- Job: a fixed axle for an idler gear that passes the drive between two spur gears in a robot's wrist, one on each side of it.
- Held at one end only, in an aluminium housing: a reamed 12 mm hole, 15 mm deep, in a spot face 24 mm across, sunk 2 mm into the cast floor. Datum: the spot face.
- Idler: 20 mm wide, starting 10 mm out from the datum, on two bearings of 15 mm bore. A standard 15 mm circlip keeps it on.
- The neighbouring gears mesh about 19 mm out from the datum.
- Load: 14 N m passes through the idler at peak, at a pitch radius of 25.5 mm, in both directions.
- Runs in oil. 1,500 a year.

Each neighbour pushes the idler with 14 / 0.0255 = 0.55 kN, and both push the same way. So the axle carries 1.1 kN, 19 mm out from the housing. At the 12 mm root that bends it to about 120 MPa, reversing with the drive, and the sharp corner under the collar roughly doubles that. Soft steel bears only about 200 MPa reversing, so it is 42CrMo4, turned from bright bar.

The root is 12.04 mm thick for a press fit and 14 mm long, so it never reaches the bottom of its hole. A 20 mm collar, 10 mm long, seats on the spot face and sets the gear's position. Its shoulder also carries the first bearing's inner ring.

The rest is a plain 15 mm journal, 24 mm long, with the circlip's groove just past the gear.

The model, in FreeCAD:

```python
"""Idler axle. Z runs outward from the root's inner end, so the datum, the housing's spot face, is at z = 14."""

import FreeCAD as App
import Part
from FreeCAD import Vector

PRESS = 0.04
B_6002 = dict(bore=15, d=32, width=9)
CLIP_15 = dict(bore=14.3, d=19.5, width=1)
IDLER_TEETH = dict(module=1.5, teeth=34, start=0, width=20)


def clip_groove(clip, z):
    """The groove of a shaft circlip that lies from z on."""
    return clip["bore"], z - 0.05, clip["width"] + 0.1


IDLER_Y, AXLE_Y = -98, -74
EDGE = 0.5
OUTSIDE = [(12 + PRESS, 14), (20, 10), (B_6002["bore"], 24)]  # diameter, length
GROOVES = [clip_groove(CLIP_15, AXLE_Y - IDLER_Y + IDLER_TEETH["width"])]


def spin(profile):
    """Revolves a profile of (radius, height) about Z."""
    points = [Vector(r, 0, z) for r, z in profile]
    face = Part.Face(Part.makePolygon(points + points[:1]))
    return face.revolve(Vector(0, 0, 0), Vector(0, 0, 1), 360)


def stepped(steps, edge):
    """The (radius, z) points along steps, with a chamfer on each free corner."""
    points, z = [], 0
    for k, (d, length) in enumerate(steps):
        before, after = (edge if not 0 <= j < len(steps) else max(min(edge, (d - steps[j][0]) / 4), 0) for j in (k - 1, k + 1))
        points += [(d / 2 - before, z), (d / 2, z + before), (d / 2, z + length - after), (d / 2 - after, z + length)]
        z += length
    return list(dict.fromkeys(points))


length = sum(step[1] for step in OUTSIDE)
axle = spin(stepped(OUTSIDE, EDGE) + [(0, length), (0, 0)])
for d, z, width in GROOVES:
    axle = axle.cut(spin([(d / 2, z), (d, z), (d, z + width), (d / 2, z + width)]))

result = axle
Part.show(result)
```
